Two of the four rotors on a 1.0 kg light show drone turn clockwise, seen from above. This is their propeller; the other two take its mirror image, on the same stud. Datum: the motor's seat, z up along the shaft.

- Seat: a flat serrated face 11 mm across, with an M5 stud 14 mm long. A lock nut 6.2 mm high goes on top and must engage fully.
- Thrust: 2.7 N at 6,700 rpm, enough for hover, which takes 2.5 N; up to 8.7 N at 12,000 rpm, in bursts.
- The motor gives 0.15 N·m at most.
- At z = 5, the nearest fixed part beside the rotor stands 103.8 mm from the axis.
- Leg plates reach up to z = -2.5 between radii of 17 and 38 mm.
- Crews change it in the field; it meets grass, dew and knocks.
- 10,000 a year.

Hover power falls with diameter, so I use nearly all the room: two blades reaching 101 mm, which leaves 2.8 mm at the tip.

The blade angle falls from 30° at a radius of 27 mm to 13° at the tip. From 53 to 90 mm out, the pitch stays between 155 and 171 mm, so these sections advance at about the same rate. Thickness falls from 3.6 mm at the root to 1 mm at the tip, as the bending does. The lowest edge passes about 4 mm above the leg plates.

It is moulded in glass-filled nylon, which is stiff and takes knocks. A sharp trailing edge would not fill, so the blade keeps a wall of about 0.9 mm there and thins to 0.4 mm only at the very edge.

The hub is 13.5 mm across, to cover the seat, and 7 mm high, so the nut still finds full thread. Its bore is reamed to 5.05 mm to centre on the stud.

Without a mark, nothing tells this propeller from its mirror image. On the wrong rotor it pushes down, and the drone flips at take-off. So each blade has the letters "CW" moulded on its upper face, about 25 mm from the axis, 4 mm high seen from above and raised 0.2 mm; the same on both blades keeps the balance. I ask the mirror image's designer for "CCW" in the same place, height and rise, and the designer of the roof's label to print "CW" or "CCW" at each corner, so that crews can match them.

The part in build123d (millimetres):

```python
"""Propeller CW."""

import math
from build123d import *

UP = (Align.CENTER, Align.CENTER, Align.MIN)
HUB_D, HUB_H, HUB_BORE = 13.5, 7, 5.05
BLADE = [(4.5, 4.4, -4.4, 12, 3.4, 3.6), (10, 6.4, -6.4, 20, 4.4, 3.4), (17, 8.2, -7.8, 28, 6, 2.9), (27, 9.3, -9.1, 30, 7.2, 2.4), (40, 9.7, -9.3, 27, 7.5, 2.1), (53, 9.3, -8.4, 25, 7.4, 1.9),
         (66, 8.4, -7.1, 22, 7.2, 1.7), (79, 7.1, -5.5, 19, 6.8, 1.5), (90, 5.6, -3.4, 16, 6.4, 1.3), (97, 3.9, -1.9, 14, 6.1, 1.2), (101, 1.6, -1, 13, 6, 1)]
CAMBER = 0.035
TAIL_WALL, TAIL_TAPER, TAIL_LAND = 0.9, 0.5, 0.4  # the blade keeps a wall that fills until it tapers to its trailing edge
# The hand's mark, C and W: corners (x, y) seen from above
LETTERS = [[(24, 2), (22, 2), (21.2, 1.2), (21.2, -1.2), (22, -2), (24, -2), (24, -1.3), (22.3, -1.3), (21.9, -0.9), (21.9, 0.9), (22.3, 1.3), (24, 1.3)],
           [(24.8, 2), (25.6, -2), (26.3, -2), (26.8, 0.6), (27.3, -2), (28, -2), (28.8, 2), (28.1, 2), (27.6, -0.6), (27.15, 2), (26.45, 2), (26, -0.6), (25.5, 2)]]
LETTER_RISE = 0.24  # along z, which makes 0.2 square to the sloping face


def blade_section(row, hand):
    """Points round a blade: from the trailing edge over the upper face, round the nose and back. Its thickness runs as in a four-digit NACA aerofoil."""
    r, lead, trail, angle, middle, thick = row
    points = []
    for k in range(-12, 13):
        s = (1 - math.cos(math.radians(14 * k))) / (1 - math.cos(math.radians(14 * 12)))
        y = lead + s * (trail - lead)
        half = 5 * (thick - 0.3 * TAIL_WALL) * (0.2969 * math.sqrt(s) - 0.126 * s - 0.3516 * s**2 + 0.2843 * s**3 - 0.1036 * s**4) + s * TAIL_WALL / 2
        half -= s * (TAIL_WALL - TAIL_LAND) / 2 * math.exp((trail - y) / TAIL_TAPER)
        z = middle + (y - (lead + trail) / 2) * math.tan(math.radians(angle)) + 4 * CAMBER * (lead - trail) * s * (1 - s)
        points.append(Vector(r, hand * y, z - math.copysign(half, k)))
    return points


def blade(hand):
    sections = []
    for row in BLADE:
        points = blade_section(row, hand)
        sections.append(Face(Wire([Edge.make_spline(points, parameters=list(range(len(points)))), Edge.make_line(points[-1], points[0])])))
    with BuildPart() as part:
        loft(sections)
    return part.part


def raised_letter(corners, one_blade):
    """A letter that is rooted in the blade and follows its upper face, a little above it."""
    with BuildPart() as letter:
        with BuildSketch():
            Polygon(*corners, align=None)
        extrude(amount=15)
        add(Pos(0, 0, LETTER_RISE) * one_blade, mode=Mode.INTERSECT)
    return letter.part


hand = -1

one_blade = blade(hand)
letters = [raised_letter(corners, one_blade) for corners in LETTERS]
with BuildPart() as prop:
    with BuildSketch(Plane.XZ):
        Polygon((0, 0), (HUB_D / 2 - 0.3, 0), (HUB_D / 2, 2), (HUB_D / 2, HUB_H - 2), (HUB_D / 2 - 0.3, HUB_H), (0, HUB_H), align=None)
    revolve()
    with PolarLocations(0, 2):
        add(one_blade)
        for letter in letters:  # the same on both blades, for balance
            add(letter)
    Cylinder(HUB_BORE / 2, HUB_H, align=UP, mode=Mode.SUBTRACT)  # reamed for the motor's M5 stud

result = prop.part
```
